Close to the arc, the live neck of a robot welding torch is covered only by a soft glass-silicone sleeve. Spatter and cleaning tools would wear through it, so the last straight length needs armour.

- Sleeve: 18 mm outside diameter, over a 16 mm copper neck
- Straight length available: from the end of the neck's bend (datum) to the rear face of the nozzle insulator, 36 mm ahead; that face is 22 mm across
- Must slide on from the front before the insulator is screwed on, and must not touch any live metal
- No thicker than the insulator, so that the torch stays slim
- Hot spatter, wire brushing
- 400 a year

A plain ring of tube does this, so I saw it from stainless steel 304 tube and deburr it. Stainless stands the heat and wire brushing without a coating that would burn off. Deburring matters here, as a sharp inner edge would cut the sleeve.

The tube is 20 mm outside and 18 mm inside. Its bore matches the sleeve, which centres it and separates it from the copper, so the guard itself stays dead. The 1 mm wall keeps it 2 mm smaller in diameter than the insulator.

It is 34 mm long. It starts 2 mm beyond the bend, where the neck is straight, and ends against the insulator's rear face. The insulator then holds it from the front and the bend from behind, so it needs no screw or crimp.

The model, in OpenSCAD:

```openscad
// Neck guard.

$fn = 96;

NECK_SLEEVE = 18;          // insulation over the live neck
NECK_GUARD = [20, 2, 36];  // a dead steel tube over that beside the arc: diameter, start, end

eps = 0.5;

d = NECK_GUARD[0];
start = NECK_GUARD[1];
end = NECK_GUARD[2];

translate([start, 0, 0])
    rotate([0, 90, 0])
        difference() {
            cylinder(d = d, h = end - start);
            translate([0, 0, -eps])
                cylinder(d = NECK_SLEEVE, h = end - start + 2 * eps);
        }
```
